- Two of these carry a pressure hose along the lance of a washing drone. That makes 240 a year.
- The lance is a carbon tube of 20 mm outside diameter. It may not be drilled, and the clip must neither slide nor turn on it.
- The hose is 11 mm outside and runs parallel, its axis 22 mm straight below the lance's.
- An operator must be able to press the hose in and pull it out by hand, from below, with the clip left in place.
- About 1.3 m of hose hangs between its two ends, and moves a little when pressure comes on.
- Water, detergent and sun.

The two tubes ask for opposite grips: one fixed, one that opens by hand.

On the lance sits a 26 mm ring with a 1.5 mm slit on top, drawn together by an M3 screw and lock nut. It holds by friction, so the tube stays whole.

A short web, 5 mm thick, joins it to the hose's seat below. That seat has an 11.2 mm bore, so the hose can creep lengthwise under pressure, and a 1.5 mm wall that can spring. Its mouth is 9.2 mm wide; the 11 mm hose has to squeeze through by 1.8 mm and then stays in. Below the mouth the lips flare to 14 mm, which guides the hose in.

PA12 has the give for that snap and doesn't rust. Sun turns white PA12 brittle, and the lips would then crack, so the clip is printed in a powder coloured through with carbon black. Powder printing with the bores upright puts the layers across the tubes, so the lips bend along the layers and not between them. No mould is needed. The clip is 14 mm long.

The model, in CadQuery:

```python
"""Hose clip. The hose snaps in from below, between flared lips."""

import cadquery as cq

CLEAR = {2: 2.4, 3: 3.4, 4: 4.5, 5: 5.5, 6: 6.6, 8: 8.4}
LEAD_IN = 0.5
TUBE_D = 20
SLIT = 1.5
TEE_D = 26
HOSE_D = 11
HOSE_DROP = 22
CLIP_WALL, CLIP_MOUTH = 1.5, 9.2


def mirrored(half):
    """An outline from its half on +x."""
    return [*half, *((-x, y) for x, y in reversed(half) if x)]


PINCH_REACH = 17

bore, mouth = HOSE_D + 0.2, CLIP_MOUTH / 2
lips = [(mouth, -HOSE_DROP), (mouth, -HOSE_DROP - 4), (mouth + 2.5, -HOSE_DROP - 9)]

stem = mirrored([(2.5, -HOSE_DROP), (2.5, 0), (5, 0), (5, PINCH_REACH + 4)])
flare = mirrored([(lips[2][0] + CLIP_WALL, lips[2][1]), (mouth + CLIP_WALL - 2, -HOSE_DROP)])

clip = (
    cq.Workplane("XZ")
    .circle(TEE_D / 2)
    .extrude(7, both=True)
    .union(cq.Workplane("XZ").center(0, -HOSE_DROP).circle(bore / 2 + CLIP_WALL).extrude(7, both=True))
    .union(cq.Workplane("XZ").polyline(stem).close().extrude(7, both=True))
    .union(cq.Workplane("XZ").polyline(flare).close().extrude(7, both=True))
)

# Round the inside corners of the outline, as a mill leaves them
clip = (
    clip.edges("|Y")
    .edges(cq.selectors.BoxSelector((-6.5, -8, -30), (6.5, 8, 20)))
    .fillet(1)
)

# Tube bore, with a lead-in at the -y end
tube = (
    cq.Workplane("XY")
    .polyline([
        (0, -7),
        (TUBE_D / 2 + LEAD_IN, -7),
        (TUBE_D / 2, -7 + LEAD_IN),
        (TUBE_D / 2, 7),
        (0, 7),
    ])
    .close()
    .revolve(360, (0, 0), (0, 1))
)
hose = cq.Workplane("XZ").center(0, -HOSE_DROP).circle(bore / 2).extrude(7, both=True)
slit = cq.Workplane("XY").box(SLIT, 14, 25, centered=(True, True, False))
opening = cq.Workplane("XZ").polyline(mirrored(lips[::-1])).close().extrude(7, both=True)
screw = cq.Workplane("YZ", origin=(-5, 0, PINCH_REACH)).circle(CLEAR[3] / 2).extrude(10)

result = clip.cut(tube).cut(hose).cut(slit).cut(opening).cut(screw)
```
